Inside the inlet of a propane hose, a spring-loaded poppet must shut against a fixed seat if the line breaks. You are designing the seat.

It goes down an 8 mm chamber into a 7.8 mm H7 bore, 5 mm deep. Datum is the step where that bore starts; its floor has a 4 mm outlet hole. The poppet's rim is 6 mm across with a 0.5 mm, 45° chamfer, and its end must come to rest 0.8 mm past the datum.

The spring is 3.8 mm outside and 3.2 mm inside, 14 mm free, with a rate of 0.14 N/mm. Its far end stands 7.9 mm upstream of the datum, and it should push with about 0.4 N.

The closed poppet presses on the seat with 68 N at 24 bar. Leave at least 6 mm² for gas. Yearly need: 100,000.

I make the seat a turned brass plug and press it to the floor of its bore. The 68 N then pushes it further home, and the fit only has to keep it from creeping back.

The plug is 5 mm long and 7.83 mm js7, so it is 0.008 to 0.038 mm tight yet drops freely through the chamber. Its leading end tapers to 7.5 mm.

The seat is a 45° cone, from 6.6 mm at the face to 4.2 mm at 1.2 mm depth. It is 5 mm wide at 0.8 mm depth, just where the end of the poppet's chamfer must rest. Seat and outside are cut in one chucking, so they run true to each other.

A 4.2 mm pocket, ending 3 mm deep, centres the spring at 10.9 mm length, for 0.43 N. The 3 mm hole behind it passes 7.1 mm² and leaves a ledge under the wire.

The part in OpenSCAD (millimetres):

```openscad
// Seat plug.

$fn = 96;

EDGE = 0.3;
PLUG_D = 7.8;
PRESS = 0.03;
POCKET_D = 4.2;
PLUG_L = 5;
SEAT_D = 6.6;
SEAT_DEPTH = 1.2;
PLUG_POCKET_DEPTH = 3;
PLUG_BORE = 3;

// Revolves an outline of [diameter, z] points about z.
module turned(points) {
    rotate_extrude()
        polygon([for (p = points) [p[0] / 2, p[1]]]);
}

module plug() {
    turned([
        [SEAT_D, 0],
        [PLUG_D + PRESS, 0],
        [PLUG_D + PRESS, PLUG_L - 2 * EDGE],
        [PLUG_D - EDGE, PLUG_L],
        [PLUG_BORE, PLUG_L],
        [PLUG_BORE, PLUG_POCKET_DEPTH],
        [POCKET_D, PLUG_POCKET_DEPTH],
        [POCKET_D, SEAT_DEPTH]
    ]);
}

plug();
```
